- Inner half of a flipper's lever in a swimming toy: joins coil, shaft and hinge. 2,000,000 a year.
- Datum: the pivot; "out" along the shaft, hinge axis upright, mm.
- Coil: 7 across, 2.2 thick, centred 8 inboard, its axis level and square to the shaft. Two 0.07 leads must leave near the hinge.
- Shaft: 1.5, ends 3.9 inboard; upright cross pin 0.8 × 6 at 2.2 inboard.
- Bearings: 1.6 bores above and below. The lower is a blind hole from 4.05 below the pivot, with its bottom at 5.2; the upper starts 4.3 above.
- Seal: its 2.2 hub ends 0.7 inboard; its cup, up to 5 across, surrounds the shaft outboard of that.
- Stops: flat faces at ±12°; the coil must not touch them.
- Room at the coil: 5.1 above and below.
- Load: 0.3 mN·m; a 90 N pull outwards must not draw it through the hull's 6 bore.
- Damp air.

The hinge's axis runs through the middle of the seal, so the holder has to reach round it. A fork passes above and below with a 5.4 mm gap for the 5 mm cup, and carries a 1.4 mm trunnion on each arm. PA6 slides well on plain bores and injection moulding gives ring, socket and fork in one piece.

The lower trunnion's tip carries the weight, which keeps the fork 0.15 mm off the floor. Above the fork 0.4 mm is left, because PA6 swells in the damp.

The ring is 9 mm across and 2.5 mm thick. That is 0.3 mm more than the coil, so the ring meets the stops first. A small groove on each face leads a wire towards the hinge.

A 90 N pull puts 45 N on each trunnion, 29 MPa in shear, and bending comes on top, so they may break. The fork is 7.8 mm high and still can't pass the 6 mm bore.

The model, in CadQuery:

```python
"""Coil holder. A ring for the coil, a socket for the shaft, and a fork whose two trunnions are the hinge.

Origin at the pivot, Z out along the shaft, Y up along the hinge's axis.
"""

import cadquery as cq

ARM = 8  # pivot to the middle of the coil
SHAFT_D = 1.5
SHAFT_IN = -3.9
PIN_D = 0.8
PIN_L = 6
PIN_AT = -2.2
COIL_D = 7
COIL_T = 2.2
HOLDER_D, HOLDER_T, HOLDER_PLAY = 9, 2.5, 0.2  # thicker than the coil, so that the holder meets the stops
SOCKET_D, SOCKET_NOSE, SOCKET_NOSE_D, SOCKET_TAPER, SOCKET_PRESS = 3.2, -0.7, 2.4, 1, 0.02  # its nose backs the seal's hub
FORK_HALF, FORK_GAP = 3.9, 2.7  # the holder's fork reaches over and under the seal, to the hinge's axis
TRUNNION_D = 1.4
TRUNNION_L = 1.3
LEAD_ANGLE, LEAD_NOTCH_W, LEAD_NOTCH_DEPTH = 55, 0.6, 0.4
COIL_PLANE = cq.Plane(origin=(0, 0, -ARM), xDir=(0, 0, 1), normal=(-1, 0, 0))
PIN_PLANE = cq.Plane(origin=(0, FORK_HALF, PIN_AT), xDir=(1, 0, 0), normal=(0, 1, 0))

ring = cq.Workplane(COIL_PLANE).circle(HOLDER_D / 2).extrude(HOLDER_T / 2, both=True)
fork = (
    cq.Workplane("XZ")
    .center(0, -ARM / 2)
    .slot2D(ARM + HOLDER_T, HOLDER_T, 90)
    .extrude(FORK_HALF, both=True)
)
trunnions = cq.Workplane("XZ").circle(TRUNNION_D / 2).extrude(FORK_HALF + TRUNNION_L, both=True)
gap = (
    cq.Workplane(COIL_PLANE)
    .center(ARM + SOCKET_NOSE + ARM / 2, 0)
    .rect(ARM, 2 * FORK_GAP)
    .extrude(HOLDER_T, both=True)
    .edges("|X")
    .fillet(0.4)
)
socket = (
    cq.Workplane("XZ")
    .polyline([
        (0, SHAFT_IN - 0.3),
        (SOCKET_NOSE_D / 2, SHAFT_IN - 0.3),
        (SOCKET_D / 2, SHAFT_IN + 0.3),
        (SOCKET_D / 2, SOCKET_NOSE - SOCKET_TAPER),
        (SOCKET_NOSE_D / 2, SOCKET_NOSE),
        (0, SOCKET_NOSE),
    ])
    .close()
    .revolve(360, (0, 0, 0), (0, 1, 0))
)
coil = cq.Workplane(COIL_PLANE).circle((COIL_D + HOLDER_PLAY) / 2).extrude(COIL_T, both=True)

holder = (
    ring.union(fork)
    .union(trunnions)
    .faces("<Y or >Y")
    .edges()
    .chamfer(0.2)
    .cut(gap)
    .union(socket)
    .cut(coil)
)
holder = (
    holder.edges("%CIRCLE")
    .filter(lambda edge: abs(2 * edge.radius() - COIL_D - HOLDER_PLAY) < 0.01)
    .chamfer(0.15)
)
holder = (
    holder.copyWorkplane(cq.Workplane("XY", origin=(0, 0, SOCKET_NOSE)))
    .pushPoints([(0, 0)])
    .cskHole(SHAFT_D - SOCKET_PRESS, SHAFT_D + 0.3, 60, depth=SOCKET_NOSE - SHAFT_IN)
    .copyWorkplane(cq.Workplane(PIN_PLANE))
    .pushPoints([(0, 0)])
    .cskHole(PIN_D, PIN_D + 0.2, 60, depth=PIN_L + 0.2)
)
for way in (1, -1):  # a groove for each lead
    groove = (
        cq.Workplane(COIL_PLANE)
        .transformed(rotate=(0, 0, 90 - LEAD_ANGLE), offset=(0, 0, way * HOLDER_T / 2))
        .center(COIL_D / 2 - 0.5 + HOLDER_D / 4, 0)
        .rect(HOLDER_D / 2, LEAD_NOTCH_W)
        .extrude(-way * LEAD_NOTCH_DEPTH)
    )
    holder = holder.cut(groove)

result = holder
```
